Users grip this part to dig, hoe and pry with a small folding shovel, sometimes bare-handed at −20 °C. Datum: its front end; x runs back along its axis.

- The front end is driven into a steel socket and stops against solid steel at x = 0. The socket's bore is 19 mm to x = 10, opens steadily to 28 mm at x = 62, and stays so to its end at x = 107.
- Two 6 mm cross rivets pass through socket and handle at x = 47 and 88.
- Length: 450 mm at most. Thickness: 48 mm at most, to fit the carrier.
- The hand must not slip off the end in a hoeing swing.
- Load: 225 N crosswise, 381 mm from the front end.
- Rain, mud and dry storage. 100,000 a year.

Ash suits the cold hand and the shock of hoeing, and it turns easily from dowel. Varnish slows the uptake of water.

The front follows the socket's bore but is 0.4 mm larger in diameter, so it wedges tight when driven home; a 1 mm chamfer starts it. The worst bending in bare wood is at the socket's mouth, where it is 28.4 mm thick: 225 × 274 / 2,250 = 27 MPa, against roughly 100 for sound ash.

Behind the socket the shaft is 29 mm thick and thins to 25 mm near the end. There it swells through a 15 mm blend into a 38 mm ball, which stops the hand. The whole handle is 400 mm long. The two 6.2 mm cross holes are drilled only after it is driven in, through the socket's own holes, so they line up wherever the wood has seated.

The part in CadQuery (millimetres):

```python
"""Handle."""

import math

import cadquery as cq

HOLE_PLAY = 0.2  # of every rivet in its hole
WELD_X = 56
SPIGOT_L = 8
NECK_D, MOUTH_D, SOCKET_T = 23, 32, 2
FLARE_X, FLARE_R = (74, 126), (150, 350)  # where the cone begins and ends, and its blends
TONGUE_END = 171
CROSS_RIVET_X = (111, 152)
CROSS_RIVET_D = 6
DRIVE_FIT, LEAD_IN = 0.4, 1  # the wood's oversize in the socket, and its chamfer
HANDLE_D, SWELL_X, GRIP_D, GRIP_X = 29, 190, 25, 405
BALL_D, BALL_X, BALL_BLEND = 38, 445, 15
HANDLE_X = WELD_X + SPIGOT_L  # the wood is driven home against the spigot


def handle_profile():
    """Half the handle, with its thin end at HANDLE_X."""
    wall = SOCKET_T - DRIVE_FIT / 2
    neck, mouth = NECK_D / 2 - wall, MOUTH_D / 2 - wall

    # tangent lengths of the blends at the two ends of the cone
    slope = math.atan2(mouth - neck, FLARE_X[1] - FLARE_X[0])
    t0, t1 = (radius * math.tan(slope / 2) for radius in FLARE_R)

    # centre of the blend between grip and ball, and where it meets the ball
    ball_r, grip_r = BALL_D / 2, GRIP_D / 2
    blend_y = grip_r + BALL_BLEND
    blend_x = BALL_X - math.sqrt((ball_r + BALL_BLEND) ** 2 - blend_y**2)
    ratio = ball_r / (ball_r + BALL_BLEND)
    ball_start = (BALL_X + (blend_x - BALL_X) * ratio, blend_y * ratio)

    return (
        cq.Workplane("XY")
        .moveTo(HANDLE_X, 0)
        .lineTo(HANDLE_X, neck - LEAD_IN)
        .lineTo(HANDLE_X + LEAD_IN, neck)
        .lineTo(FLARE_X[0] - t0, neck)
        .tangentArcPoint(
            (FLARE_X[0] + t0 * math.cos(slope), neck + t0 * math.sin(slope)), relative=False
        )
        .lineTo(FLARE_X[1] - t1 * math.cos(slope), mouth - t1 * math.sin(slope))
        .tangentArcPoint((FLARE_X[1] + t1, mouth), relative=False)
        .lineTo(TONGUE_END, mouth)
        .lineTo(SWELL_X, HANDLE_D / 2)
        .lineTo(GRIP_X, grip_r)
        .lineTo(blend_x, grip_r)
        .tangentArcPoint(ball_start, relative=False)
        .threePointArc((BALL_X, ball_r), (BALL_X + ball_r, 0))
        .close()
    )


handle = handle_profile().revolve(360, (0, 0, 0), (1, 0, 0)).translate((-HANDLE_X, 0, 0))

cross_holes = (
    cq.Workplane("XY")
    .pushPoints([(x - HANDLE_X, 0) for x in CROSS_RIVET_X])
    .circle((CROSS_RIVET_D + HOLE_PLAY) / 2)
    .extrude(MOUTH_D, both=True)
)
handle = handle.cut(cross_holes)  # drilled through the fitted socket

result = handle
```
